The fascia closes the front above the door and holds the touchscreen. In mm: x from the centre, y back from the shut door's face, z up from the bench.

The door's back is at y 9 up to z 253 and tapers to y 6 at its top, z 298; gloved fingers must get behind that edge. Catch magnets, 12 x 6, face the door's own at (x ±200, z 239.5). Buffers 2 high meet the door at x ±225. The catch pulls about 13 N, an estimate.

The screen slopes 35° back from vertical, on a plane through y 10.5, z 359. Its glass, 165 x 100 x 5.7, is centred 78 up the slope; its board, 5 behind the plane, has M3 holes at (±91, ±47).

The cover's outline is 560 wide and 502 high with 48 corners. Its M3 lugs are at x ±267.5: at z 274 facing y 42, and 32 and 104 up the slope, 3 behind the plane. The chamber begins at y 44.5 above z 246; below that its walls, at x ±249, begin at y 16. The posts end at z 231. Ethanol wipes; 300 a year.

This shape has curves, bosses and a recess, but only 300 are needed a year, too few to repay an injection mould easily. I cast it in polyurethane under vacuum and paint it black.

The wall is 6 mm over most of the area. A threaded insert needs a hole 4.5 mm deep from behind, which leaves 1.5 mm in front, so no fixing shows.

Behind the door's top edge the wall steps back to y 36. That gives gloved fingers 27 mm, above a ledge 45 mm below the edge. The way in is 26 mm, between the edge and the wall that leans forward above it.

A 4 mm lip hangs from the ledge for the buffers and catch. The magnets sit in pockets behind it, so the door's pull presses them against the lip and does not load the glue.

The glass lies in a recess 1 mm larger all round, behind a 2 mm frame that laps it by 4 mm. The frame stands 0.3 mm clear of the glass, and left open that gap would let ethanol from a wipe creep through to the screen's board. So a 1 mm bead of neutral-cure silicone is laid all round the frame's back before the screen goes in. Pressed to 0.3 mm it spreads to about 2.6 mm, which stays within the lap. To change the screen, the bead has to be cut from the front with a thin blade. Bosses 2 mm high bring the screen's inserts to the level of its board. The front edges are rounded to 2 mm.

CAD program (CadQuery, mm):

```python
"""Fascia."""

import math
import cadquery as cq

SIDES = (-1, 1)
SHEET = 1.5
WIDTH, DEPTH, HEIGHT, CORNER_R = 560, 384, 482, 48
BASE_Z = 10
BASE_T = 10
FLOOR = BASE_Z + BASE_T
TOP, HALF = FLOOR + HEIGHT, WIDTH / 2
FACE_Y = 11
LUG_HOLE = 11
LUG_X = HALF - SHEET - LUG_HOLE
FASCIA_T, SLOPE_ANGLE, FASCIA_RADII = 6, 35, [3, 26, 24]
LEDGE_Z, RECESS_Y, KNEE_Z, NOSE = 250, 39, 296, (10.5, 359)
LIP_T, LIP_Z = 4, 232
SLOPE = cq.Plane(
    origin=(0, *NOSE),
    xDir=(1, 0, 0),
    normal=(0, -math.cos(math.radians(SLOPE_ANGLE)), math.sin(math.radians(SLOPE_ANGLE))),
)
FASCIA_LINE = [(FACE_Y, LEDGE_Z), (RECESS_Y, LEDGE_Z), (RECESS_Y, KNEE_Z), NOSE, SLOPE.toWorldCoords((0, 190)).toTuple()[1:]]
SCREEN_UP, SCREEN_OPENING, SCREEN_GLASS = 78, (157, 92), (165, 100)
SCREEN_BOSS = 2
SCREEN_HOLES = [(s * 91, t * 47) for s in SIDES for t in SIDES]
CATCH_D = 12
CATCH_T = 6
CATCH_X = 200
CATCH_Z = 239.5
INSERT_D, INSERT_L, GLUE_GAP = 4, 4, 0.1


def block(xs, ys, zs):
    middle = tuple(sum(ends) / 2 for ends in (xs, ys, zs))
    return cq.Workplane("XY", origin=middle).box(*(b - a for a, b in (xs, ys, zs)))


def panel(size, r):
    """A rounded rectangle."""
    return cq.Sketch().rect(*size).vertices().fillet(r)


def bent(line, t, radii):
    """The section of a sheet t thick along its middle line, with its inside radii."""
    section = cq.Workplane("YZ")
    # up one side of the sheet and back down the other
    for path, bends in ((line, radii), (line[::-1], radii[::-1])):
        points = [cq.Vector(*p) for p in path]
        ways = [(b - a).normalized() for a, b in zip(points, points[1:])]
        off = [cq.Vector(-w.y, w.x) * (t / 2) for w in ways]
        start, end = points[0] + off[0], points[-1] + off[-1]
        if section.ctx.pendingEdges:
            section = section.lineTo(start.x, start.y)
        else:
            section = section.moveTo(start.x, start.y)
        for k, r in enumerate(bends):
            reach = (r + t / 2) * math.tan(ways[k].getAngle(ways[k + 1]) / 2)
            a = points[k + 1] - ways[k] * reach + off[k]
            b = points[k + 1] + ways[k + 1] * reach + off[k + 1]
            section = section.lineTo(a.x, a.y).tangentArcPoint((b.x, b.y), relative=False)
        section = section.lineTo(end.x, end.y)
    return section.close()


# The housing's outline from the front
arch = (
    cq.Workplane("XY", origin=(0, 0, FLOOR))
    .box(WIDTH, DEPTH, HEIGHT, centered=(True, False, False))
    .edges("|Y and >Z")
    .fillet(CORNER_R)
)

fascia = bent(FASCIA_LINE, FASCIA_T, FASCIA_RADII).extrude(WIDTH, both=True).intersect(arch)

# Round the front's outer edges
fascia = (
    fascia.faces()
    .filter(
        lambda f: (f.normalAt().y < -0.1 and f.Center().z > LEDGE_Z + 1)
        or (f.normalAt().z > 0.9 and f.Center().z < KNEE_Z)
    )
    .edges()
    .filter(lambda e: abs(e.Center().x) > 1 or e.Center().z > TOP - 1)
    .fillet(2)
)

# Lip and catch blocks
fascia = fascia.union(block((2 - HALF, HALF - 2), (FACE_Y, FACE_Y + LIP_T), (LIP_Z, LEDGE_Z)))
for s in SIDES:
    fascia = fascia.union(
        block((s * CATCH_X - 9, s * CATCH_X + 9), (FACE_Y, FACE_Y + LIP_T + CATCH_T), (LIP_Z, LEDGE_Z))
    )

# Screen bosses, glass recess and opening; a silicone bead fills the 0.3 mm between frame and glass
screen = cq.Workplane(SLOPE).center(0, SCREEN_UP).workplane(offset=-FASCIA_T / 2 - SCREEN_BOSS)
fascia = (
    fascia.union(screen.pushPoints(SCREEN_HOLES).circle(5).extrude(SCREEN_BOSS))
    .cut(screen.placeSketch(panel((SCREEN_GLASS[0] + 2, SCREEN_GLASS[1] + 2), 1)).extrude(FASCIA_T))
    .cut(screen.placeSketch(panel(SCREEN_OPENING, 4)).extrude(2 * FASCIA_T))
)

# Insert holes, from the back
recess_back = cq.Workplane("XZ", origin=(0, RECESS_Y + FASCIA_T / 2, LEDGE_Z))
slope_back = cq.Workplane(SLOPE).workplane(offset=-FASCIA_T / 2)
for back, points in (
    (recess_back, [(s * LUG_X, 24) for s in SIDES]),
    (slope_back, [(s * LUG_X, up) for up in (32, 104) for s in SIDES]),
    (screen, SCREEN_HOLES),
):
    fascia = fascia.cut(back.pushPoints(points).circle((INSERT_D + GLUE_GAP) / 2).extrude(INSERT_L + 0.5))

# Catch holes
fascia = fascia.cut(
    cq.Workplane("XZ", origin=(0, FACE_Y + LIP_T, CATCH_Z))
    .pushPoints([(s * CATCH_X, 0) for s in SIDES])
    .circle((CATCH_D + GLUE_GAP) / 2)
    .extrude(-CATCH_T)
)

result = fascia
```
